The ankle drive of our walking legs rocks on a pivot in front of the shin. A pair of side pieces carries that pivot, and I'd like you to design the piece. Datum is the pivot's height on the shin tube's centreline. The tube is 6061, 45 mm square, so its front face is 22.5 mm forward. The pivot is 76 mm forward, in a turned aluminium boss with a 26 mm spigot and a 32 mm shoulder that goes against your piece's outer face. A cross plate, 38 mm high and centred on the datum height, ties the pair together 44 to 48 mm forward. At peak the drive pushes or pulls 1,580 N up and down the shin, half on each piece. Yearly need: four.

Each plate is a short cantilever with 790 N at its end, 53.5 mm ahead of the tube. I laser cut it from 4 mm 6061-T6 and weld it to the tube's side, with a lap of 40.5 mm.

It is 48 mm high at its rear end and 40 mm at the front. At the tube's front face it has about 45 mm: 790 x 53.5 / (4 x 45² / 6) = 31 MPa, in metal softened by the weld, so I don't go thinner. The 40 mm front also covers the cross plate's full height.

The hole for the boss is 26.2 mm, a loose fit for its spigot so that the pair can be lined up before welding. It leaves 6.5 mm of plate above and 8.6 mm below, 60 mm² in all, which carries 790 N in shear at 13 MPa. The front corners are rounded to 3 mm.

CAD program (CadQuery, mm):

```python
"""Shin cheek. The origin is on the tube's centreline, 116 above the datum at the pivot's height; -X is forward, Y is up the shin."""

import cadquery as cq

ANKLE_TRUNNION = (-76, -116)
PLATE_T = 4
EAR_R = 20
SHIN_CHEEK_LAP = 18
SHIN_CHEEK_SPAN = (-98, -146)
SHIN_CHEEK_R = 3
EAR_SPIGOT_D = 26


(top, bottom), (y, z) = SHIN_CHEEK_SPAN, ANKLE_TRUNNION

result = (
    cq.Workplane("XY")
    .polyline([(SHIN_CHEEK_LAP, bottom), (SHIN_CHEEK_LAP, top), (y - EAR_R, z + EAR_R), (y - EAR_R, z - EAR_R)])
    .close()
    .extrude(PLATE_T)
    .edges("|Z and <X")
    .fillet(SHIN_CHEEK_R)
    .faces(">Z")
    .workplane(origin=(0, 0, 0))
    .pushPoints([ANKLE_TRUNNION])
    .hole(EAR_SPIGOT_D + 0.2)
)
```
